- In a servo motor three phase wires cross the space behind the stator. This part holds them off the spinning rotor, and centres the ring-shaped board that they are soldered to.
- Datum: the board's rear face, z = 0, rearward positive.
- Board: 0.8 mm thick, 19 mm bore, 30.2 mm outside. Coil ends are soldered at radius 13.9 mm, 1.5 mm each side of every tooth; teeth every 30° from 0°.
- In front of it, twelve insulator cheeks form a broken 19 mm bore, with a 1.35 mm gap at 15°.
- Behind: a bearing boss, 20.4 mm across, ends at z = 1.4; the shield's floor is at z = 7. An earth screw on that floor, at radius 13.3 mm and 247°, has a 5 mm head that reaches forward to z = 3.4.
- Rotor: its end face turns at z = -3.4.
- Wires: three, about 1.2 mm thick, held together at 105°.
- Above 100 °C, beside resin-bonded coils. Quantity 20,000 a year.

One ring can do all three jobs: centre, shield and hold. It is moulded in PPS-GF40 for the heat, parted at the face on the board.

A pilot, 18.9 mm across, passes the board and goes 1.5 mm into the insulators' bore. It ends 1.1 mm short of the rotor. A 1.3 mm key at 15° enters the gap between two cheeks and a matching slot in the board, so the solder pads line up with the coils.

Behind the board a collar with a 21.2 mm bore rises 3 mm. It laps the bearing boss by 1.6 mm, with over 0.3 mm of play all round, so a loose wire finds no way to the rotor. Its rim stops 0.4 mm short of the earth screw's head, so it can't be made much taller.

The wires pass under an arch with a 2.8 x 2.8 mm opening, which takes three of them in a triangle. At 105° it stands midway between two teeth and is only 2 mm wide, clear of the coils' solder joints.

The part in build123d (millimetres):

```python
"""Wire guard. Its keyed pilot locates the connection ring in the inner cheeks; its collar laps the bearing boss and shuts the wires off from the rotor."""

from math import radians, tan
from build123d import *

DRAFT = 1
LEAD_IN = 0.3
SLOTS = 12
HALF_PITCH = 180 / SLOTS
STATOR_BORE = 19
GUARD_ID, GUARD_T, GUARD_H, GUARD_PILOT_L, GUARD_PLAY = 21.2, 0.8, 3, 2.3, 0.1
GUARD_KEY_W, GUARD_KEY_TO = 1.3, 10.3
ARCH_ANGLE, ARCH_W, ARCH_GAP = 105, 2, 2.8  # the phase wires run under it


def lean(height, angle=DRAFT):
    return height * tan(radians(angle))


def section(*points):
    """Half section through the axis, from (radius, z) corners."""
    with BuildSketch(Plane.XZ) as half:
        with BuildLine():
            Polyline(*points, close=True)
        make_face()
    return half.sketch


def arch_opening():
    with BuildPart() as opening:
        with PolarLocations(GUARD_ID / 2 + GUARD_T, 1, ARCH_ANGLE):
            Box(ARCH_GAP, ARCH_W, ARCH_GAP, align=(Align.MIN, Align.CENTER, Align.MIN))
    return opening.part


pilot, collar, taper = (STATOR_BORE - GUARD_PLAY) / 2, GUARD_ID / 2, lean(GUARD_H)
with BuildPart() as part:
    with BuildSketch(), PolarLocations(collar + 0.1, 1, ARCH_ANGLE):
        Rectangle(ARCH_GAP + 2 * GUARD_T, ARCH_W, align=(Align.MIN, Align.CENTER))
    extrude(amount=ARCH_GAP + GUARD_T, taper=DRAFT)
    add(arch_opening(), mode=Mode.SUBTRACT)
    revolve(section((pilot - GUARD_T, -GUARD_PILOT_L), (pilot - LEAD_IN, -GUARD_PILOT_L), (pilot, LEAD_IN - GUARD_PILOT_L), (pilot, 0),
                    (collar + GUARD_T, 0), (collar + GUARD_T - taper, GUARD_H), (collar, GUARD_H), (collar - taper, GUARD_T),
                    (pilot - GUARD_T, GUARD_T), (pilot - GUARD_T - taper, 0)), Axis.Z)
    with BuildSketch(), PolarLocations(STATOR_BORE / 2, 1, HALF_PITCH):
        SlotOverall(2 * GUARD_KEY_TO - STATOR_BORE, GUARD_KEY_W)
    extrude(amount=LEAD_IN - GUARD_PILOT_L, taper=DRAFT)

result = part.part
```
